The free edge of a clear polycarbonate door, 5 mm thick and 345 mm high, needs a cover that also carries a magnetic strip of 10 × 1.5 × 345 mm on the door's inner side. Measured from the panel's free edge, a knob 21 mm across is centred 27 mm in, and the post that the strip lands on ends 1.5 mm further out; when shut, the post's face is 3 mm from the panel's inner face. The strip pulls with some 10 N at each opening, the door warms from 20 to 65 °C and is wiped daily, and 2,000 covers are needed a year.

A constant section along a straight edge suits an extrusion: a channel in 6063-T6 aluminium, sawn to 345 mm and anodised 10 µm against wiping.

The 3 mm between panel and post has to hold the strip, the channel's wall and its bond. With 1.5 mm for the strip, that leaves a 1 mm wall and 0.5 mm of silicone. The channel is therefore 6 mm wide inside and 8 mm outside, and its web adds 1 mm to the door's reach, within the 1.5 mm allowed.

The sides are 13 mm wide, which gives the 10 mm strip a margin of 1.5 mm on each side and stops 4.5 mm short of the knob. The bond on one side covers 12 × 345 mm, so the magnet loads it with only 0.0024 MPa.

Polycarbonate outgrows aluminium by 42e-6 × 345 × 45 = 0.65 mm, about 0.33 mm at each end. Soft silicone takes that up in shear.

CAD program (CadQuery, mm):

```python
"""Front trim. x = 0 is the web's outer face, 1 mm beyond the panel's free edge; y runs up from the lower end, and the strip's side faces -z."""

import cadquery as cq

PANEL, BOND = 5, 0.5  # clear polycarbonate, and the silicone between it and a door's trim
TRIM_W = 13
TRIM_T = 1
FRONT_DOOR = (450, 24, 369)
door = FRONT_DOOR

trim = (
    cq.Workplane("XZ")
    .moveTo(-TRIM_W / 2, 0)
    .rect(TRIM_W, PANEL + 2 * (BOND + TRIM_T))
    .extrude(door[1] - door[2])
)
slot = (
    cq.Workplane("XZ")
    .moveTo(-TRIM_T - TRIM_W / 2, 0)
    .rect(TRIM_W, PANEL + 2 * BOND)
    .extrude(door[1] - door[2])
)

result = trim.cut(slot)
```
